The vacuum shell of our cryopump needs a closure at its upper end that also carries the neck of the cold head. Take the shell's upper edge as zero, up positive.

- Shell: 304L, 203 mm outside, 200 mm inside.
- Neck: 304L, on the axis. Its 73 mm shoulder rests at +4. Below that a 71.5 mm spigot with a 1.25 mm wall reaches down to −6.
- Relief boss: 82 mm from the axis. Its 15 mm shoulder also rests at +4, and its 11.9 mm spigot reaches −6.

All three joints are permanent and must hold a vacuum of 1e-8 mbar. Atmosphere presses on the plate and, through the neck's closed top, on the neck. Gas inside never exceeds 0.3 bar gauge. The plate stays at room temperature, apart from bakes at 80 °C. We need 300 a year and have no press tools.

The plate must close the shell, hold the neck square and weld cleanly to thin tubes. I turn it from 12 mm 304L plate, which matches its neighbours for TIG welding.

It is 10 mm thick. A 199.6 mm spigot, 6 mm deep, centres it in the shell, and a 4 mm rim rests on the shell's edge and sets the height. The neck drops into a 71.6 mm hole and the boss into one of 12 mm.

A thick plate would draw the heat away from a thin tube. Two grooves in the vacuum side, 2 mm wide and 1.5 mm deep, therefore leave lips of 1.3 mm beside the shell and 1.45 mm beside the neck, close to the walls they are welded to.

Under a groove 8.5 mm remains. Doubled for the central hole, atmosphere gives about 2 × 1.24 × 0.1 × (100/8.5)² = 34 MPa, against a yield near 170. That leaves ample room for the neck's 0.4 kN.

The part in build123d (millimetres):

```python
"""End plate. Up is positive; z = 0 is the vacuum face, so the shell's upper edge lies at z = 6."""

from build123d import *

SHELL_D, SHELL_T = 203, 1.5
PLATE_T = 10
PLATE_RIM = 4
NECK_SPIGOT = 71.5
WELD_LIP, WELD_GROOVE = 1.5, 2  # a groove leaves a lip as thin as the tube welded to it
RELIEF_Y = 82
BOSS_D = 15
SHELL_BORE = SHELL_D - 2 * SHELL_T


def steps(z, *rows):
    """Corners (diameter, z) of a turned outline that starts at z. A row: diameter, z of its end, chamfer at its start, at its end."""
    corners = []
    for d, end, *chamfers in rows:
        first, last = chamfers or (0, 0)
        corners += [(d - 2 * first, z)] * bool(first) + [(d, z + abs(first)), (d, end - abs(last))] + [(d - 2 * last, end)] * bool(last)
        z = end
    return corners


def bush(d, bore, length):
    return {"outside": steps(0, (d, length)), "inside": steps(0, (bore, length))}


END_PLATE = {"outside": steps(0, (SHELL_BORE - 0.4, PLATE_T - PLATE_RIM), (SHELL_D, PLATE_T, 0.5, 0.5)), "inside": steps(0, (NECK_SPIGOT + 0.1, PLATE_T))}
DOWN = (Align.CENTER, Align.CENTER, Align.MAX)


def turned(outside, inside, grooves=(), recesses=()):
    with BuildPart() as piece:
        with BuildSketch(Plane.XZ):
            Polygon(*[(d / 2, z) for d, z in outside + inside[::-1]], align=None)
            for cuts, side in ((grooves, Align.MIN), (recesses, Align.MAX)):
                for d, z, width in cuts:
                    with Locations((d / 2, z)):
                        Rectangle(d / 2, width, align=(side, Align.CENTER), mode=Mode.SUBTRACT)
        revolve(axis=Axis.Z)
    return piece.part


def holes(plane, places, d, depth):
    """Holes into the piece in hand, from a plane that looks out of it."""
    with Locations(*[plane.location * Pos(*place) for place in places]):
        Cylinder(d / 2, depth, align=DOWN, mode=Mode.SUBTRACT)


def level(z):
    return Plane.XY.offset(z)


def ring_groove(bore, width, top, depth):
    add(Pos(0, 0, top - depth) * turned(**bush(bore + 2 * width, bore, depth)), mode=Mode.SUBTRACT)


PLATE_GROOVES = (NECK_SPIGOT + 2 * WELD_LIP, SHELL_BORE - 2 * (WELD_LIP + WELD_GROOVE))

with BuildPart() as plate:
    add(turned(**END_PLATE))
    for bore in PLATE_GROOVES:
        ring_groove(bore, WELD_GROOVE, WELD_LIP, WELD_LIP)
    holes(level(PLATE_T), [(0, RELIEF_Y)], BOSS_D - 3, PLATE_T)

result = plate.part
```
